Two neighbouring coils share each slot of a 380 V servo motor, and this part keeps them apart after a needle has wound them; twelve go into a motor, 120,000 a year. The coils' flanks are parallel and 2.6 mm apart, from radius 57.6 to 75.4 mm about the motor's axis; the slot's closing wedge has its outer face at radius 56, and the lined slot floor lies at about 76 mm. The core is 56 mm long, the end turns curve away from each other and stand 16.5 mm out at both ends, at the rear one under a board at 18 mm, and the winding is varnished in place and may reach 148 °C.

The part must fill a 2.6 mm gap and still slide in endwise past finished coils. A solid strip of that thickness would be stiff and would take up no variation in the winding. I fold 0.25 mm PET laminate of class F once, back on itself, to 2.6 mm over both legs. It gives a little as it enters, and puts two layers between the coils.

The round fold stands on the wedge at radius 56. The open edges end at 75.8 mm, just short of the lined floor, so the whole height of the coils is covered.

It is 82 mm long and stands 13 mm out of the core at each end. There the outermost turns have already curved about 10 mm apart, and 5 mm remain to the board. The varnish fixes it.

The model, in OpenSCAD:

```openscad
// Phase separator. A folded strip that fills the winding needle's gap and stands on the wedge.

$fn = 96;

SHEET = 0.5;
SHEETS = 112;
STACK = SHEETS * SHEET;
TIP_Y = 55.25;
FILM = 0.25;
WEDGE_T = 0.5;
NEEDLE_GAP = 2.6;
SEPARATOR_FROM = TIP_Y + FILM + WEDGE_T;
SEPARATOR_TO = 75.8;
SEPARATOR_OVER = 13;
eps = 0.01;

// Round-bottomed slot shape, centred on the needle's gap
module slot(width, to) {
    fold_y = SEPARATOR_FROM + NEEDLE_GAP / 2;
    translate([0, fold_y]) circle(d = width);
    translate([-width / 2, fold_y]) square([width, to - fold_y]);
}

module separator() {
    linear_extrude(height = STACK + 2 * SEPARATOR_OVER)
        difference() {
            slot(NEEDLE_GAP, SEPARATOR_TO);
            slot(NEEDLE_GAP - 2 * FILM, SEPARATOR_TO + eps);
        }
}

separator();
```
